- Carries the torque of a floor scrubber's brush motor from its spindle into a flat steel drive plate, 4 mm thick, to which it is joined for good.
- Datum: the plate's top face, and the spindle's axis.
- Spindle: 19 mm, its end on the plate, held by an M8 screw from below.
- Key: 6 x 6 x 25 mm with round ends, centred 20 mm up and standing 2.5 mm out of the spindle.
- Motor: 560 W at 200 rpm.
- Fixed bolt heads reach in to 27 mm from the axis and down to 35 mm above the plate. A fixed disc lies 45 mm above it.
- Water and detergent.
- 2,000 a year.

The torque is 560 W / 20.9 rad/s = 27 Nm. At the key's exposed side, about 10.75 mm from the axis, that is 2,500 N. It bears on 2.5 x 19 mm of keyway flank, which gives about 52 MPa, well within S235 steel. Free-cutting steel would turn faster, but it welds badly, and this hub is welded to its plate.

The hub is turned from bar, reamed to 19 mm and parted off. The keyway is broached right through, 6.06 mm wide and 2.8 mm deep.

A 40 mm outside diameter leaves 7.7 mm of steel behind the keyway and 7 mm to the bolt heads. The 38 mm height covers the whole key, which ends 32.5 mm up, and stays 7 mm below the fixed disc. A 1 mm chamfer breaks the top edge. Zinc plating follows the welding.

The model, in CadQuery:

```python
"""Drive hub."""

import cadquery as cq

KEY_W = 6
KEYWAY = 2.8
SPINDLE_D = 19
HUB = (40, 38)

r, high = HUB[0] / 2, HUB[1]

hub = (
    cq.Workplane("XY")
    .circle(r)
    .extrude(high)
    .faces(">Z")
    .edges()
    .chamfer(1)
    .faces(">Z")
    .workplane(origin=(0, 0, high))
    .hole(SPINDLE_D)
)

keyway = cq.Workplane("XY", origin=(SPINDLE_D / 2, 0, 0)).box(2 * KEYWAY, KEY_W + 0.06, 80)

result = hub.cut(keyway)
```
